- This block carries the three cutting openings of the first station in a progressive die for brass terminals. The strip is oiled, 0.6 mm thick, 350 MPa in shear.
- Positions are x across the strip from the die's centre line; everything lies on one cross line.
- Punches: 6 x 4 mm (4 along the feed) with 0.5 mm corner radii at x = -3; round 2 mm at x = 5 and 22. They enter 0.9 mm and may stray 0.018 mm.
- Seat: a window 35.01 x 12.01 mm, corner radius 1.5 mm, centred at x = 8.5, through a 25 mm plate.
- The backing plate below has wider slug holes under each punch, and a 5.5 mm hole at x = 13.5 open from beneath.
- Load: 32 x 0.6 x 350 = 6.7 kN, up to 400 times a minute.
- Burrs at most 0.05 mm; at least five regrinds of 0.1 mm; a chipped edge must not cost the plate.
- 20 a year.

A chip or a regrind should touch only this block, so it lifts out of its seat. It is D2, milled, drilled and tapped, then hardened and ground to 35 x 12 x 25 mm. That leaves 0.005 mm a side in the seat. Its 2 mm corner radii clear the seat's 1.5 mm ones.

The openings are wire-cut 0.035 mm a side larger than the punches, 5.8% of the strip's thickness, to keep burrs small. Punch stray and seat play add up to 0.018 + 0.005 = 0.023 mm, which leaves 0.012 mm for grinding errors.

The top 3 mm of each opening is straight. Five regrinds leave 2.5 mm of it. Below, the openings step out, to 6.6 x 4.6 mm and 3 mm round, so slugs fall freely. At least 2.5 mm of wall remains at the ends.

An M5 thread at x = 13.5, midway between the round holes, takes a screw from below. Its drilled hole stops 10 mm under the top face.

The model, in OpenSCAD:

```openscad
// Pierce die.

$fn = 96;

DIE_T = 25;
FIRST_STATION = -132;
DIE_GAP = 0.035;
INSERT_R = 2;
LAND = 3;  // a step under the cutting land in place of a taper
RELIEF = 0.3;

// Punches and inserts are boxes: x, y, width, length
ROOT = [-3, FIRST_STATION, 6, 4];
CORNER = 0.5;
CARRIER_X = 5;
PIERCE_D = 2;
SHANK_D = 3;
PIERCES = [[CARRIER_X, FIRST_STATION], [22, FIRST_STATION]];

PIERCE_INSERT = [8.5, -132, 35, 12];
INSERT_SCREWS = [[13.5, -132]];
INSERT_TAP = 11;
TAP_DRILL = 4.2;
RUN_OUT = 4;  // the tap drill goes on past the thread
SMALL = 5;

eps = 0.01;

module rounded_box(box, radius, gap = 0) {
    translate([box[0], box[1]])
        offset(r = radius + gap)
            square([box[2] - 2 * radius, box[3] - 2 * radius], center = true);
}

// Holes and windows are cut upwards from the underside
module holes(places, d, depth) {
    for (p = places)
        translate([p[0], p[1], -eps])
            cylinder(d = d, h = depth + eps);
}

module window(box, gap, depth) {
    translate([0, 0, -eps])
        linear_extrude(depth + eps)
            rounded_box(box, CORNER, gap);
}

module tapped(places, m, depth) {
    holes(places, m, depth);
    holes(places, TAP_DRILL, depth + RUN_OUT);
}

module block(box, height, radius) {
    linear_extrude(height)
        rounded_box(box, radius);
}

module die_openings() {
    window(ROOT, DIE_GAP, DIE_T + eps);
    window(ROOT, RELIEF, DIE_T - LAND);
    holes(PIERCES, PIERCE_D + 2 * DIE_GAP, DIE_T + eps);
    holes(PIERCES, SHANK_D, DIE_T - LAND);
}

difference() {
    block(PIERCE_INSERT, DIE_T, INSERT_R);
    die_openings();
    tapped(INSERT_SCREWS, SMALL, INSERT_TAP);
}
```
